The last reduction before a micro servo's output needs a gear that runs freely on a 1 mm hardened pin and bears 28 N mm at stall, at up to 250 rpm. With heights from its lower thrust face, it is driven at 31:11 by an 11-tooth pinion (module 0.2, shift +0.45, teeth from −0.3 to 1.05) and drives a 20-tooth output wheel at 20:8 (module 0.3, shift −0.1, from 1.1 to 5.1); both turn on one axis 4.2 mm away, with 25° pressure angle. The thrust face stands on the end of a faster gear's pinion, which turns on the same pin and is 2.54 mm over its teeth. Another wheel turns just below, with its top at −0.3, and a cover boss stands at 5.2. The train is greased and dry, and the yearly need is 200,000.

At stall the driven wheel takes 28 / 3.1 = 9 N. Over 0.8 × 0.2 mm that is 56 MPa before the tooth form, and an estimated 190 MPa at the root. Unfilled plastics fail there, so the gear is hardened 42CrMo4. Cutting two sets of fine teeth on 200,000 pieces would be slow; metal injection moulding forms both at once, and the bore is sized afterwards.

- The wheel has 31 teeth and is only 0.8 wide, because it must pass under the output wheel with 0.3 between them.
- The pinion has 8 teeth and is 4.3 long: the output wheel's 4 mm plus that gap. Between its roots and the bore 0.37 mm of steel is left.
- The 1.02 mm bore runs through all 5.1 mm, which keeps the gear upright under its uneven loads. End float is 0.1.
- The gate sits in a dimple in the wheel's flat face.

CAD program (CadQuery, mm):

```python
"""Fourth gear."""

from math import acos, cos, pi, radians, sin, tan
import cadquery as cq

SMALL_LEAD_IN = 0.2
BREAK = 0.1


class Stage:
    def __init__(self, module, pinion, wheel, shift, pinion_addendum, wheel_addendum):
        self.module = module
        self.pinion = pinion
        self.wheel = wheel
        self.shift = shift  # the wheel's shift is the pinion's negative
        self.pinion_addendum = pinion_addendum
        self.wheel_addendum = wheel_addendum


STAGES = [Stage(0.15, 10, 33, 0.4, 0.9, 1.15), Stage(0.15, 10, 43, 0.4, 0.9, 1.15), Stage(0.2, 10, 32, 0.5, 0.85, 1.2),
          Stage(0.2, 11, 31, 0.45, 0.9, 1.15), Stage(0.3, 8, 20, 0.1, 1, 0.9)]
PRESSURE_ANGLE, BACKLASH = 25, 0.02  # the two gears share the backlash
TIP_CLEARANCE, ROOT_ROUND, TOOTH_LEAD_IN = 0.25, 0.3, 0.7  # in modules
WHEEL_GAP = 0.3
RUN_PLAY = 0.02
GEAR4_WHEEL = 0.8
OUTPUT_WHEEL = 4
GEAR4_PINION = OUTPUT_WHEEL + WHEEL_GAP
GATE_R = 1.9
DIMPLE_D = 1
DIMPLE_DEEP = 0.15
PIN_A_D = 1


def polar(r, angle):
    return r * cos(angle), r * sin(angle)


def tip_radius(stage, pinion):
    return stage.module * (stage.pinion / 2 + stage.pinion_addendum + stage.shift if pinion else stage.wheel / 2 + stage.wheel_addendum - stage.shift)


def gear_outline(z, stage, pinion):
    """Involute teeth with round roots, the first tooth on +X. Inside the base circle the flanks are radial."""
    m, teeth, shift = (stage.module, stage.pinion, stage.shift) if pinion else (stage.module, stage.wheel, -stage.shift)
    alpha = radians(PRESSURE_ANGLE)
    base, tip = m * teeth / 2 * cos(alpha), tip_radius(stage, pinion)
    root = m * (stage.pinion + stage.wheel) / 2 - tip_radius(stage, not pinion) - TIP_CLEARANCE * m
    foot = root + ROOT_ROUND * m

    def half_tooth(r):
        roll = acos(min(base / r, 1))
        return (pi / 2 + 2 * shift * tan(alpha) - BACKLASH / m / 2) / teeth + tan(alpha) - alpha - tan(roll) + roll

    radii = [foot + (tip - foot) * k / 9 for k in range(10)]
    outline = cq.Workplane("XY", origin=(0, 0, z)).moveTo(*polar(foot, -half_tooth(foot)))
    for k in range(teeth):
        middle, pitch = 2 * pi * k / teeth, 2 * pi / teeth
        rising = [polar(r, middle - half_tooth(r)) for r in radii]
        falling = [polar(r, middle + half_tooth(r)) for r in reversed(radii)]
        outline = (
            outline.spline(rising[1:], includeCurrent=True)
            .threePointArc(polar(tip, middle), falling[0])
            .spline(falling[1:], includeCurrent=True)
            .threePointArc(polar(root, middle + pitch / 2), polar(foot, middle + pitch - half_tooth(foot)))
        )
    return outline.close()


def end_chamfer(z, r, size):
    """The ring that a chamfer takes off an upper end of radius r at height z."""
    return (
        cq.Workplane("XZ")
        .polyline([(r - size, z), (r + BREAK, z), (r + BREAK, z - (size + BREAK))])
        .close()
        .revolve(360, (0, 0), (0, 1))
    )


def dimple(r, z):
    """The hollow for a gate, in a face at height z that looks down."""
    return cq.Workplane(obj=cq.Solid.makeCone(DIMPLE_D / 2, DIMPLE_D / 2 - DIMPLE_DEEP, DIMPLE_DEEP, pnt=cq.Vector(r, 0, z)))


wheel = STAGES[3]
wheel_wide = GEAR4_WHEEL
pinion = STAGES[4]
pinion_wide = GEAR4_PINION
shaft = PIN_A_D
gate_r = GATE_R

high = wheel_wide + pinion_wide
gear = (
    gear_outline(wheel_wide, pinion, True)
    .extrude(pinion_wide)
    .cut(end_chamfer(high, tip_radius(pinion, True), TOOTH_LEAD_IN * pinion.module))
    .union(gear_outline(0, wheel, False).extrude(wheel_wide))
    .cut(cq.Workplane("XY").circle((shaft + RUN_PLAY) / 2).extrude(high))
)
gear = gear.faces("<Z").edges(cq.selectors.NearestToPointSelector((0, 0, 0))).chamfer(SMALL_LEAD_IN)
gear = gear.cut(dimple(gate_r, 0))

result = gear
```
